- Two of these blades, side by side, are the moving conductor of one pole in a 12 kV rotary disconnector. The pair carries 1000 A, and 31.5 kA for 4 s.
- Datum: the rotor axis, at mid-length.
- Fixed tongues, 10 mm thick, start 188 mm out at both ends. The pair grips them, and leaves them edge first as the rotor turns 62°. One end then slides onto an earthed tab, also 10 mm thick, with the same edge leading. On closing, its other edge leads back onto the tongue.
- M8 bolts at ±65 mm tie the pair over 10 mm spacers.
- M8 bolts at ±181 mm carry 270 N springs. Sleeves there hold the blades 9 mm apart off the tongue.
- Studs press on the outer face at ±206 mm, 13 mm off centre, and centrally at ±154 mm.
- The pair runs through a 58 mm round bore, inner faces 5 mm from its axis. A fixed terminal stands 236 mm out.
- Dry room, greased contacts. 6,000 a year.

Current and a springy grip set the section. The blade is copper, 50 x 6 mm, sawn from a drawn profile, drilled and silver-plated for the sliding contact. At an 8.5 mm bolt hole a pair keeps about 477 mm², so 1000 / 477 = 2.1 A/mm², and 66 A/mm² in a fault.

The spring must also bend each blade in by 0.5 mm when it leaves the tongue. Over the 116 mm from tie to spring bolt that takes at most 3 x 115,000 x 900 x 0.5 / 116³ = 100 N, well within the spring's force, which has by then dropped from 270 to 216 N.

Both inner edges slope 1 mm over 10 mm. This opens the 9 mm gap to more than 10.5 mm at the mouth, so the tongue can enter and spread the blades. Both edges need it, because one end meets a tongue on one edge and the earthed tab on the other. The slopes run full length, so they come with the profile.

At 428 mm long, each end laps its tongue by 26 mm and supports the studs fully. Corners rounded 1 mm pass the bore with 2 mm to spare.

The model, in FreeCAD:

```python
"""Main blade."""

import FreeCAD as App
import Part
from FreeCAD import Vector

CLEAR = {8: 8.5, 10: 11, 12: 13, 16: 17.5}  # bolt holes
BAR_R = 1
BEVEL_L, BEVEL = 10, 1  # shallow lead-in that spreads the blades
BLADE_L, BLADE_W, BLADE_T, CLAMP_X = 428, 50, 6, 181
TIE_X = 65
SIDES = (-1, 1)


def blade_section():
    """Drawn with the lead-ins on its inner face."""
    edge = BLADE_W / 2
    points = [(edge - BEVEL_L, 0), (edge, BEVEL), (edge, BLADE_T), (-edge, BLADE_T), (-edge, BEVEL), (BEVEL_L - edge, 0)]
    profile = [Vector(-BLADE_L / 2, y, z) for y, z in points]
    return Part.Face(Part.makePolygon(profile + profile[:1]))


blade = blade_section().extrude(Vector(BLADE_L, 0, 0))
long_edges = [e for e in blade.Edges if e.Length > BLADE_L - 1 and e.CenterOfMass.z > BEVEL / 2]
blade = blade.makeFillet(BAR_R, long_edges)

holes = [
    Part.makeCylinder(CLEAR[8] / 2, BLADE_T + 2, Vector(s * x, 0, -1))
    for x in (TIE_X, CLAMP_X)
    for s in SIDES
]
blade = blade.cut(holes)

result = blade
Part.show(result)
```
